A shaft-mounted gearbox is kept from turning by an arm, whose rubber bush is bolted to a side plate with one M10 bolt. The bush has to stand 30.8 off the plate's outer face. Fill that distance.

At the plate the bolt passes through an upright slot, 11 wide and 15 long, which lets it follow the shaft's height. At the other end is the bush's inner sleeve, 16 across, standing 2 proud of the rubber and of an outer rim 26 across. That rim must stay free to move. The bush is 16 long, and the gearbox's 55 N m on a 125 arm loads its middle with 440 N across the bolt. The backstop at the shaft's other end has the same arrangement, so each conveyor takes two: 120 a year. Indoors and dry.

The load acts 30.8 + 8 = 38.8 from the plate and bends the joint with 440 × 0.0388 = 17 N m. A bare M10 would see about 300 N/mm² at its thread. A stout sleeve, clamped by the bolt, carries the bending instead.

At 20 outside and 10.5 inside its section modulus is 726 mm³, and the stress 24 N/mm². The diameter also suits both ends. With 0.5 chamfers the face is 19 across and bridges the 15 long slot, by 2 mm at each end with the bolt in the middle; with the bolt hard against one end of the slot, it falls 0.5 short of the other, but still rests on 3.75 mm at each side, outside the bore's chamfer. On the bush it covers the whole 16 mm sleeve, while the 2 mm step keeps it off the rubber and the rim.

I turn it from S235 bar, because the wall is thick, and face both ends so that the bolt pulls straight. The length is 30.8. Zinc plating protects it.

The part in FreeCAD (millimetres):

```python
"""Torque spacer."""

import FreeCAD as App
import Part
from FreeCAD import Vector

HALF_W = 300  # from the conveyor's middle to the side plate's inner face
EDGE = 0.5
PLATE_T = 6
UCFL_H = 35.8
SHAFT_RING_L = 3
GEAR_HUB = 112
GEAR_SIDE = 53
BUSH_L = 16
TORQUE_SPACER = (20, 10.5)  # outside and bore
PLATE_X = HALF_W + PLATE_T
RING_X = PLATE_X + UCFL_H
SEAT_X = RING_X + SHAFT_RING_L  # where the gearbox's hub begins
GEAR_X = SEAT_X + GEAR_HUB / 2
ARM_X = GEAR_X - GEAR_SIDE - PLATE_T
BUSH_X = ARM_X + (PLATE_T - BUSH_L) / 2


def tube(outside, bore, length):
    sleeve = Part.makeCylinder(outside / 2, length)
    hole = Part.makeCylinder(bore / 2, length + 2, Vector(0, 0, -1))
    return sleeve.cut(hole)


def turned_ring(outside, bore, length):
    ring = tube(outside, bore, length)
    rims = [e for e in ring.Edges if isinstance(e.Curve, Part.Circle)]
    return ring.makeChamfer(EDGE, rims)


result = turned_ring(*TORQUE_SPACER, BUSH_X - PLATE_X)
Part.show(result)
```
